- Closes an unused sensor hole in the side of a valve's housing ring, for good.
- Datum: the ring's axis. The ring is 40 mm outside and 20 mm in the bore.
- The hole is radial, 5.00 mm in diameter, and runs through to the bore. Outside it is a flat round seat, 9.7 mm across, 18.8 mm from the axis.
- Nothing may enter the bore, where a seal turns. Outside, the plug may stand at most 0.5 mm proud of the ring's 40 mm cylinder.
- No working load; it must not shake loose or come out in the fingers.
- Drips of water, alcohol or acetonitrile may reach it from inside, without pressure.
- 3,000 a year, fitted at an assembly bench.

With no load and no pressure, a plain press fit is enough and needs no thread or adhesive that solvent could attack. The plug is turned in one piece from 303 stainless bar.

- The stem is 5.03 mm in the 5.00 mm hole, an interference of 0.03 mm. It is 5 mm long and ends 13.8 mm from the axis, 3.8 mm short of the bore.
- A 0.3 mm chamfer on its end leads it in.
- The head is 9.5 mm across, with 0.1 mm to spare all round in the seat, and stops the plug at its depth.
- The head is 1 mm thick, so its middle lies 0.2 mm under the ring's cylinder. Because the head is flat and the ring round, its edge stands 0.3 mm proud, within the limit.
- A shallow 3 mm eye marks the centre of the head.

The part in build123d (millimetres):

```python
"""Side plug. z = 0 is the head's outer face, 19.8 mm from the ring's axis; z points away from that axis."""

from build123d import *

EDGE = 0.3
PLUG_D = 9.5
PLUG_HEAD = 1
PLUG_EYE_D = 3
PLUG_EYE_DEPTH = 0.4
PLUG_HOLE_D = 5
PLUG_STEM_L = 5
PRESS = 0.03
DOWN = (Align.CENTER, Align.CENTER, Align.MAX)

with BuildPart() as plug:
    Cylinder(PLUG_D / 2, PLUG_HEAD, align=DOWN)
    Cylinder((PLUG_HOLE_D + PRESS) / 2, PLUG_HEAD + PLUG_STEM_L, align=DOWN)
    ends = plug.edges().filter_by(GeomType.CIRCLE).sort_by(Axis.Z)
    chamfer([ends[0], ends[-1]], EDGE)
    Hole(PLUG_EYE_D / 2, PLUG_EYE_DEPTH)

result = plug.part
```
